Please close the open outer ends of the track's top beams. Each beam is a mild steel hollow section, 150 mm wide and 100 mm high, with an 8 mm wall and outside corners of 12 mm radius, sawn square. Centre everything on the beam's axis.

The closure carries no load. It has to keep grinding dust and cleaning water out for the life of the frame, and must not stand out past the beam's sides, since other pieces lie against them. At each of these ends a rail cover's end plate, 3 mm thick, hangs 2 mm below the beam's top, flat against the plane of the beam's end and across its whole width. The closure and its weld must leave it room. It is painted together with the frame. We need four per track, 160 a year.

A flat plate welded on the end is enough, because nothing pushes on it. I cut it by laser from 3 mm S235, which welds to the beam without trouble.

It measures 144 × 88 mm, so it stands 3 mm inside the beam's outline at the sides and 6 mm at top and bottom. That step gives a fillet weld somewhere to lie without growing past the beam's sides. The beam's opening is 134 × 84 mm, so the plate still overlaps the wall by 5 mm at the sides and 2 mm at top and bottom, and cannot fall in while it is tacked. The corners have a 9 mm radius, which widens the step smoothly from 3 to 6 mm round the beam's 12 mm corners. There are no holes.

The wider step at the top leaves the rail cover room. With only 3 mm there, a 3 mm fillet would fill the step up to the beam's top, and 2 mm below the top it would still stand 2 mm out from the beam's end, so it would hold the cover's end plate off by that much. With 6 mm, the weld ends 3 mm below the beam's top and clears the cover by 1 mm. The step at the bottom is the same, so the plate can go on either way up.

The model, in build123d:

```python
"""Beam cap."""

from collections import namedtuple
from build123d import *

Tube = namedtuple("Tube", "w h wall r")
BEAM = Tube(150, 100, 8, 12)
CAP_T, CAP_INSET = 3, 3
CAP_DROP = 6  # at top and bottom; the weld ends below the rail cover's end plate
HERE = Location()


def anticlockwise(points):
    area = sum(a[0] * b[1] - a[1] * b[0] for a, b in zip(points, [*points[1:], points[0]]))
    return list(points if area > 0 else points[::-1])


def outline(points, radius=0, place=HERE):
    """A polygon with its corners rounded; a point's third number is its own radius."""
    with BuildSketch(Plane(place), mode=Mode.PRIVATE) as shape:
        Polygon(*anticlockwise([p[:2] for p in points]), align=None)
        for x, y, *own in points:
            if r := own[0] if own else radius:
                fillet(shape.vertices().sort_by_distance((x, y, 0))[0], r)
    return shape.sketch


def oblong(length, width, radius=0, place=HERE):
    return outline([(length * a, width * b) for a, b in ((-0.5, -0.5), (0.5, -0.5), (0.5, 0.5), (-0.5, 0.5))], radius, place)


def plate(size, radius=0, place=HERE):
    extrude(oblong(*size[:2], radius, place), size[2])


section = BEAM

with BuildPart() as part:
    plate((section.w - 2 * CAP_INSET, section.h - 2 * CAP_DROP, CAP_T), section.r - CAP_INSET)

result = part.part
```
